This floor of a rolling toy's right boot carries its running gear. From the ground under the boot's middle line (x rearward, out sideways, z up) it takes two 20 × 6.2 mm wheels at x −21.5 and 25, out 4.9, axles at z 10, the front one on a loose 2 × 14 mm pin; a gear case resting at z 7.9 from x −11.8 to 32.8, out 0.8 to −11.6, with a 12.6 mm output gear on the rear axle at out −7.3 to −9.1, a 5.2 mm bearing boss round that axle at out −2.2 to 0.8, and the axle's 7.4 mm flange at out 0.95 to 1.75; and a motor at x −3.5, z 15.7, ending at out 15.8. The driven rear wheel's hub ends at out 8.25. The boot's 76.6 × 40.3 mm foot stands on it at z 7.9, holds case and pin down, and takes 2 mm screws in 4 mm posts, which end at z 10, at x −15, out ±13.3 and x 12, out ±15.2. Each wheel brings up to 28 N, on hard floor or short carpet; 100,000 a year.

With the boot pressing from above, the sole needs only seats that open upward. Everything drops in, and the ABS moulding draws without slides.

The floor is 1.6 mm thick at z 6.3 to 7.9, and a rim up to z 10 hides the boot's edge. The front pin lies in open slots, 2.04 mm wide, in two blocks beside the wheel. Low fences locate the gear case, a block stops the motor's end, and a pad takes the driven wheel's side thrust.

The wheel openings are 21 × 7 mm, which leaves at least 0.7 mm at each end, since the wheel is narrower at the floor than at its axle, and 0.4 mm beside it.

The output gear reaches below the floor, so a round bulge with a 1.1 mm wall encloses it. It clears the ground by 2.2 mm, which must be tested on carpet. Screw heads sink into wells from below. Five shallow grooves cross the front half.

CAD program (CadQuery, mm):

```python
"""Right sole."""

import math
import cadquery as cq

DRAFT = math.tan(math.radians(0.7))  # on walls along the draw
PLAY = 0.1  # round spigots and trapped pieces
SMALL = dict(d=2.0, pilot=1.6, post=4.0, clear=2.2, well=4.2, spigot=1.2)
WELL_FLOOR = 1.5
SEAM_X = 6
BOOT_FULL = 2.65
SOLE, SOLE_Z, SOLE_T = (-37.5, 42.2, 22.1), (6.3, 10), 1.6  # toe, heel, half width; underside and rim
SOLE_TOP = SOLE_Z[0] + SOLE_T
TREAD_X, TREAD_PITCH, TREAD_COUNT, TREAD_D, TREAD_DEPTH = -24.6, 5.2, 5, 3, 0.7
SOLE_SCREWS, SOLE_JOINT = [(-15, 13.3), (12, 15.2)], 10  # x and out; where post and well meet
WHEEL_R, WHEEL_W, WHEEL_OUT, FRONT_X, REAR_X = 10, 6.2, 4.9, -21.5, 25
FRONT_PIN = (2, 14)
PIN_SCATTER = 0.5
MODULE = 0.4
PINION_TEETH = 10
GEAR_TEETH = 28
OUTPUT_TEETH = 30
GEAR_STEP = 2.1
GEAR_OUT = -1
STAGE, LAST_STAGE, LAST_ANGLE = MODULE * (PINION_TEETH + GEAR_TEETH) / 2, MODULE * (PINION_TEETH + OUTPUT_TEETH) / 2, 135
TRAIN_Z = WHEEL_R + LAST_STAGE * math.sin(math.radians(LAST_ANGLE))
MOTOR_X = REAR_X + LAST_STAGE * math.cos(math.radians(LAST_ANGLE)) - 3 * STAGE
MOTOR_L = 15
CASE = [(-11.8, SOLE_TOP, 2), (32.8, SOLE_TOP, 1.5), (32.8, 15, 6), (29.8, 23.2, 3.4), (-11.8, 23.2, 5)]  # x, z, radius
CASE_OUT = 0.8
LID_OUT = -11.6
END_PLAY = 0.25
OUTPUT_OUT, OUTPUT_W, BLISTER_R = GEAR_OUT - 3 * GEAR_STEP, 1.8, 6.7
AXLE_FLANGE = (7.4, 0.8)
AXLE_END = (-12, 8.25)
BEARING_D, BEARING_IN = 5.2, -2.2  # the case's boss round the journal


def oval(z, front, back, half, full):
    """A rounded level outline that is widest at x = SEAM_X."""
    power = lambda v: math.copysign(abs(v) ** (2 / full), v)
    steps = [k * math.pi / 12 for k in range(24)]
    turns = [t - 0.11 * (full - 2) ** 0.6 * math.sin(4 * t) for t in steps]
    points = [
        cq.Vector(
            SEAM_X + power(math.cos(t)) * (back - SEAM_X if math.cos(t) > 0 else SEAM_X - front),
            half * power(math.sin(t)),
            z,
        )
        for t in turns
    ]
    edge = cq.Edge.makeSpline(points, periodic=True, parameters=[float(k) for k in range(25)])
    return cq.Wire.assembleEdges([edge])


def stack(rows, full):
    """A smooth body through level rows (z, front, back, half width)."""
    return cq.Workplane(obj=cq.Solid.makeLoft([oval(*row, full) for row in rows]))


def oval_slab(outline, low, high, grow=0.0, draft=0.0):
    toe, heel, half = outline
    sections = [
        oval(z, toe - g, heel + g, half + g, BOOT_FULL)
        for z, g in ((low, grow), (high, grow + draft * (high - low)))
    ]
    return cq.Workplane(obj=cq.Solid.makeLoft(sections, True))


def block(x0, x1, a, b, top):
    """A drafted block on the sole, from a to b outboard."""
    bottom = SOLE_TOP - 0.5
    grow = DRAFT * (top - bottom)
    return (
        cq.Workplane("XY", origin=((x0 + x1) / 2, (a + b) / 2, bottom))
        .rect(x1 - x0 + 2 * grow, b - a + 2 * grow)
        .workplane(offset=top - bottom)
        .rect(x1 - x0, b - a)
        .loft(ruled=True)
    )


def across(x, z, a, b, d):
    """A round bar or hole across the boot, from a to b outboard."""
    return cq.Workplane("XZ", origin=(x, a, z)).circle(d / 2).extrude(a - b)


def opening(x, y, wide, high):
    """A rectangular cutter through the floor of the sole."""
    low = SOLE_Z[0] - 1
    return cq.Workplane("XY", origin=(x, y, low)).box(wide, high, SOLE_TOP + 0.01 - low, centered=(True, True, False))


def blister(grow, top):
    """Room for the output gear under the sole, cut off level at top."""
    a, b, r = OUTPUT_OUT - OUTPUT_W - 0.5 - grow, OUTPUT_OUT + 0.4 + grow, BLISTER_R + grow
    section = (
        cq.Sketch()
        .polygon([(0, a - 0.2), (r, a), (r, b), (0, b + 0.2), (0, a - 0.2)])
        .vertices(">X")
        .fillet(0.2 + grow / 2)
        .reset()
    )
    return (
        cq.Workplane(cq.Plane((REAR_X, 0, WHEEL_R), (0, 0, 1), (-1, 0, 0)))
        .placeSketch(section)
        .revolve(360, (0, 0), (0, 1))
        .intersect(cq.Workplane("XY").box(160, 160, top, centered=(True, True, False)))
    )


def well_tube(x, y, length, screw):
    """The tube round a screw's well; its socket reaches over the post."""
    r = screw["post"] / 2 + PLAY + 1.05
    bottom = SOLE_JOINT + screw["spigot"] - length
    return cq.Workplane(obj=cq.Solid.makeCone(r + DRAFT * length, r, length, cq.Vector(x, y, bottom), cq.Vector(0, 0, 1)))


def well(x, y, length, screw):
    """Socket with its lead-in, clearance hole and the well that the head sinks into."""
    socket, hole, r, mouth = screw["post"] / 2 + PLAY, screw["clear"] / 2, screw["well"] / 2, screw["spigot"]
    return (
        cq.Workplane("XZ", origin=(x, y, SOLE_JOINT))
        .polyline([
            (0, mouth + 0.1), (socket + 0.4, mouth + 0.1), (socket, mouth - 0.5), (socket, 0), (hole, 0),
            (hole, -WELL_FLOOR), (r, -WELL_FLOOR), (r + length * 0.8 * DRAFT, -length), (0, -length),
        ])
        .close()
        .revolve(360, (0, 0), (0, 1))
    )


def make_right_sole():
    (toe, heel, half), (low, high) = SOLE, SOLE_Z
    rows = [(low, toe + 0.5, heel - 0.5, half - 0.5), ((low + high) / 2, toe, heel, half), (high, toe + 0.3, heel - 0.3, half - 0.3)]
    inner, outer, front, back = WHEEL_OUT - WHEEL_W / 2, WHEEL_OUT + WHEEL_W / 2, CASE[0][0], CASE[1][0]
    pin_d, pin = FRONT_PIN[0], (FRONT_PIN[1] + PIN_SCATTER) / 2
    screws = [(x, s * out) for x, out in SOLE_SCREWS for s in (-1, 1)]
    motor_end = CASE_OUT + MOTOR_L + END_PLAY

    sole = stack(rows, BOOT_FULL).cut(oval_slab(SOLE, SOLE_TOP, high + 1, -1.3, DRAFT)).mirror("XZ")
    sole = sole.union(blister(1.1, SOLE_TOP - 0.5))
    for x, y in screws:
        sole = sole.union(well_tube(x, y, 4.2, SMALL))

    # seats of the front wheel's pin, a thrust pad for the driven hub, fences round the gear case, and a stop behind the motor
    blocks = [
        (FRONT_X - 2.3, FRONT_X + 2.3, WHEEL_OUT - pin - 1.1, inner - 0.5, WHEEL_R + pin_d / 2),
        (FRONT_X - 2.3, FRONT_X + 2.3, outer + 0.5, WHEEL_OUT + pin + 1.1, WHEEL_R + pin_d / 2),
        (REAR_X - 2.5, REAR_X + 2.5, AXLE_END[1] + 2 * PLAY, AXLE_END[1] + 1.5, WHEEL_R + 2),
        (front - 1.3, front - PLAY, -7, -2, 10.6),
        (back + PLAY, back + 1.3, -6, -1, 10.6),
        (MOTOR_X - 1.5, MOTOR_X + 1.5, motor_end, motor_end + 1.2, TRAIN_Z - 3),
    ]
    blocks += [(x, x + 4, LID_OUT - 1.3, LID_OUT - PLAY, 10.6) for x in (-4, 17)]
    blocks += [(x, x + 4, CASE_OUT + PLAY, CASE_OUT + 1.3, top) for x, top in ((-10, 9.2), (7, 10.6))]
    for sizes in blocks:
        sole = sole.union(block(*sizes))

    for x in (FRONT_X, REAR_X):
        sole = sole.cut(opening(x, WHEEL_OUT, 2 * WHEEL_R + 1, WHEEL_W + 0.8).edges("|Z").fillet(0.8))
    sole = sole.cut(opening(REAR_X, inner, AXLE_FLANGE[0] + 0.8, 2 * (inner - CASE_OUT + PLAY)))
    sole = sole.cut(across(REAR_X, WHEEL_R, BEARING_IN - 0.3, inner, BEARING_D + 2 * PLAY))
    sole = sole.cut(blister(0, SOLE_TOP + 0.01))
    pin_slot = (
        cq.Workplane("XZ", origin=(FRONT_X, WHEEL_OUT - pin - PLAY, WHEEL_R + 2))
        .slot2D(pin_d + 4.04, pin_d + 0.04, 90)
        .extrude(-2 * (pin + PLAY))
    )
    sole = sole.cut(pin_slot)
    for x, y in screws:
        sole = sole.cut(well(x, y, 5, SMALL))
    for k in range(TREAD_COUNT):
        sole = sole.cut(across(TREAD_X + k * TREAD_PITCH, low + TREAD_DEPTH - TREAD_D / 2, -30, 30, TREAD_D))
    return sole


result = make_right_sole()
```
